A 12 V motor drives an actuator's gear train through this gear.

- Motor shaft: plain, 5 mm, 4,000 rpm. Torque is 0.38 N m in use and 1.6 N m at stall.
- Mating wheel: module 1, 40 teeth, profile shift -0.2, 5.5 mm wide, on an axis 25.5 mm from the motor's.
- Reduction at least 3.5:1.
- The gear is fitted to the motor first; both then go into a plate whose hole for the motor's spigot is 22 mm.
- Axial position can vary by up to 0.5 mm either way, and the full width of the wheel should still be used.
- Greased, enclosed, 30,000 a year.

The centres settle the teeth: 2 x 25.5 - 40 = 11, which gives 3.64:1. Eleven teeth are undercut when cut plain; a shift of +0.2 reduces that and matches the wheel's -0.2. The tip circle is 13.4 mm, so the gear passes the 22 mm hole on its shaft.

It is 6.5 mm wide, 0.5 mm more than the wheel on each side. Under the 8.9 mm root circle nearly 2 mm of wall remains round the bore, too little for a keyway. The bore is therefore plain and ground to 4.98 mm for a press fit. The 0.02 mm of grip gives about 280 MPa, which at a friction of 0.1 holds 7 N m, well over the stall torque.

As the fastest gear with the fewest teeth it wears most, so it is hobbed from 16MnCr5 and case hardened.

The model, in OpenSCAD:

```openscad
// Motor pinion.

$fn = 96;

MOTOR_PINION = [1, 11, 0.2];  // module, teeth, shift
BACKLASH = 0.06;
FIRST_W = 5.5;
MOTOR_PINION_BORE = 4.98;

flank_steps = 16;
arc_steps = 6;
eps = 0.01;

function tip_d(gear) = gear[0] * (gear[1] + 2 + 2 * gear[2]);

function at(r, angle) = [r * cos(angle), r * sin(angle)];

// The involute's polar angle at radius r, in degrees.
function involute(base, r) =
    let (pressure = acos(base / r))
    tan(pressure) * 180 / PI - pressure;

// An involute outline of 20 degrees, with a tooth on +x.
module toothed(gear) {
    m = gear[0];
    teeth = gear[1];
    shift = gear[2];
    pitch = m * teeth / 2;
    tip = tip_d(gear) / 2;
    base = pitch * cos(20);
    root = tip - 2.25 * m;
    half = (m * (PI / 2 + 2 * shift * tan(20)) - BACKLASH) / (2 * pitch) * 180 / PI
        + involute(base, pitch);
    start = max(root, base);
    foot = half - involute(base, start);
    tip_half = half - involute(base, tip);
    radii = [for (k = [0 : flank_steps]) start + (tip - start) * pow(k / flank_steps, 1.5)];

    polygon([
        for (k = [0 : teeth - 1])
            let (middle = 360 * k / teeth)
            each [
                // rising flank
                for (r = radii) at(r, middle - half + involute(base, r)),
                // tip
                for (i = [1 : arc_steps - 1])
                    at(tip, middle + tip_half * (2 * i / arc_steps - 1)),
                // falling flank
                for (i = [flank_steps : -1 : 0])
                    at(radii[i], middle + half - involute(base, radii[i])),
                // root, up to the next tooth
                for (i = [0 : arc_steps])
                    at(root, middle + foot + (360 / teeth - 2 * foot) * i / arc_steps)
            ]
    ]);
}

difference() {
    linear_extrude(FIRST_W + 1)
        toothed(MOTOR_PINION);
    translate([0, 0, -eps])
        cylinder(d = MOTOR_PINION_BORE, h = FIRST_W + 1 + 2 * eps);
}
```
